Background: a caster on a 100 kg indoor robot has its wheel held from one side only. This arm joins the vertical swivel pin to the wheel's stub axle. 400 a year.

Datum: the swivel axis at floor level; x outboard, y along the trail.
- Swivel pin: 16.04 mm, pressed in from above; its shoulder rests at 116 mm height.
- Stub axle: 12.04 mm, along x at y = 28, height 50 mm, pressed in from the wheel's side, 14 mm deep; its shoulder is at x = -23.
- Wheel: 100 x 40 mm, centred on x = 0, y = 28.
- Chassis plate: underside at 120 mm.
- Swing: above 72 mm height stay within 64 mm of the swivel axis, below it within 83 mm.
- Looks: continue a cross beam that ends 83 mm inboard, lower edge 49 mm high.
- Load: 460 N up at the wheel.

Seen along the direction of travel, the whole arm is one section: a top over the wheel, a leg beside it and a foot. So it is extruded in 6061-T6 and sawn to 58 mm. Only two reamed holes remain to be machined, and 400 arms take about 23 m of bar.

Height is tight. The top is 14 mm thick, from 102 to 116 mm, with 2 mm to the tyre and 4 mm to the chassis plate. Where it meets the leg, 460 N at 23 mm gives 10.6 N·m, or 5.6 MPa. The thickness serves the swivel pin's seat more than strength.

The leg is 20 mm thick, so the stub axle's 16 mm deep hole stays blind. It clears the wheel by 3 mm.

The foot picks up the cross beam's lower edge at 49 mm. It is hollow to save weight, and its top at 68 mm stays under the height where the swing narrows.

The model, in FreeCAD:

```python
"""Right arm."""

import math

import FreeCAD as App
import Part
from FreeCAD import Vector

BEAM_Z = 49
TRAIL = 28
WHEEL_D = 100
WHEEL_BEARING = (12, 28, 8, 17.1)  # 6001-2RS, sealed and greased: bore, outside, width, inner ring
ARM_L, ARM_TOP_Z, ARM_TOP_T, ARM_OVER = 58, 116, 14, 14
ARM_LEG_X, ARM_LEG_T, ARM_LEG_Z = 23, 20, 38
ARM_FOOT_X, ARM_FOOT_TOP, ARM_FOOT_WALL = 66, 68, 6  # the foot's top stays below 72, where the swing narrows
STUB_SEAT = 14
KINGPIN_SEAT_D = 16


def outline(points, y):
    """An upright polygon at y through (x, z, corner radius)."""
    corners = [Vector(x, y, z) for x, z, radius in points]
    arcs = []
    for i, corner in enumerate(corners):
        radius = points[i][2]
        back = (corners[i - 1] - corner).normalize()
        ahead = (corners(i + 1) if callable(corners) else corners[(i + 1) % len(corners)]) - corner
        ahead.normalize()
        half = back.getAngle(ahead) / 2
        reach = radius / math.tan(half)
        middle = (back + ahead).normalize() * (radius / math.sin(half) - radius)
        arcs.append((corner + back * reach, corner + middle, corner + ahead * reach))
    edges = []
    for i, arc in enumerate(arcs):
        edges.append(Part.LineSegment(arcs[i - 1][2], arc[0]).toShape())
        edges.append(Part.Arc(*arc).toShape())
    return Part.Face(Part.Wire(edges))


ARM_LEG_IN = ARM_LEG_X + ARM_LEG_T
ARM_SECTION = [(ARM_OVER, ARM_TOP_Z, 2), (-ARM_LEG_IN, ARM_TOP_Z, 6), (-ARM_LEG_IN, ARM_FOOT_TOP, 2), (-ARM_FOOT_X, ARM_FOOT_TOP, 2), (-ARM_FOOT_X, BEAM_Z, 2), (-ARM_LEG_IN, BEAM_Z, 2),
               (-ARM_LEG_IN, ARM_LEG_Z, 6), (-ARM_LEG_X, ARM_LEG_Z, 2), (-ARM_LEG_X, ARM_TOP_Z - ARM_TOP_T, 3), (ARM_OVER, ARM_TOP_Z - ARM_TOP_T, 2)]
ARM_VOID = [(-ARM_LEG_IN - 3, ARM_FOOT_TOP - ARM_FOOT_WALL, 3), (ARM_FOOT_WALL - ARM_FOOT_X, ARM_FOOT_TOP - ARM_FOOT_WALL, 3), (ARM_FOOT_WALL - ARM_FOOT_X, BEAM_Z + ARM_FOOT_WALL, 3), (-ARM_LEG_IN - 3, BEAM_Z + ARM_FOOT_WALL, 3)]
STUB_HOLE = STUB_SEAT + 2

back_y = TRAIL / 2 - ARM_L / 2
arm = outline(ARM_SECTION, back_y).extrude(Vector(0, ARM_L, 0))
arm = arm.cut(outline(ARM_VOID, back_y).extrude(Vector(0, ARM_L, 0)))
arm = arm.cut(Part.makeCylinder(KINGPIN_SEAT_D / 2, ARM_TOP_T, Vector(0, 0, ARM_TOP_Z - ARM_TOP_T)))
arm = arm.cut(Part.makeCylinder(WHEEL_BEARING[0] / 2, STUB_HOLE, Vector(-ARM_LEG_X, TRAIL, WHEEL_D / 2), Vector(-1, 0, 0)))

result = arm
Part.show(result)
```
